The deck of our forklift's rear body is an 8 mm plate that must lift off for service. It rests on the body's walls and needs something under each long edge by which it is held to the side plates.

Datum: the deck's underside, and the inner face of the front wall. The rear wall's inner face is 555 mm behind that. Each side plate is 10 mm thick and has eleven 6.6 mm holes, 17 mm below the deck, the first 20 mm from the front wall and the rest every 52 mm. Ballast blocks stand 16 mm inside the side plate from 445 mm onward, and reach up to 37 mm below the deck. The steering drive on the deck pushes it sideways or lengthwise with up to 2 kN. Two per truck.

Eleven screws come in through the side plate and need thread behind it. A flat bar of S235, 40 × 12 mm, is welded on edge under the deck and tapped M6. The weld runs along its inner side only: the outer side lies flush against the side plate, and a bead there would keep the deck from seating. Its 12 mm thickness gives two diameters of thread, and it passes the ballast blocks with 4 mm to spare.

The load is light: 2 kN over the 22 screws of both sides is about 90 N each. A plain sawn bar is therefore enough, with no folded flange or separate nuts.

It is 549 mm long, which leaves 3 mm to the wall at each end, so the deck drops in without catching. The threads sit 17 mm below the top edge, well away from the weld, and start 17 mm from the front end at the side plate's 52 mm pitch.

CAD program (FreeCAD, mm):

```python
"""Deck bearer.

X runs back from the bar's front end, 3 mm behind the front wall's inner face; Y runs up, with 0 at the deck's underside; Z runs through the thickness.
BEARER_Y0 and the screws' first figures count from the truck's front axle, where that wall face is at 935; DECK_Z and the screws' second figures count from the ground.
"""

import FreeCAD as App
import Part
from FreeCAD import Vector

DECK_Z = 900
DECK_T = 8
BODY_TOP = DECK_Z - DECK_T
BEARER_H, BEARER_T, BEARER_Y0, BEARER_L = 40, 12, 938, 549
DECK_SCREWS = [(955 + 52 * k, 875) for k in range(11)]


def holes(shape, points, d):
    """Through holes along Z."""
    box = shape.BoundBox
    return shape.cut([Part.makeCylinder(d / 2, box.ZLength + 2, Vector(x, y, box.ZMin - 1)) for x, y in points])


def block(x, y, z):
    """A box between the ends of three ranges."""
    return Part.makeBox(*(abs(b - a) for a, b in (x, y, z)), Vector(min(x), min(y), min(z)))


p = block((0, BEARER_L), (-BEARER_H, 0), (0, BEARER_T))
p = holes(p, [(y - BEARER_Y0, z - BODY_TOP) for y, z in DECK_SCREWS], 6)

result = p
Part.show(result)
```
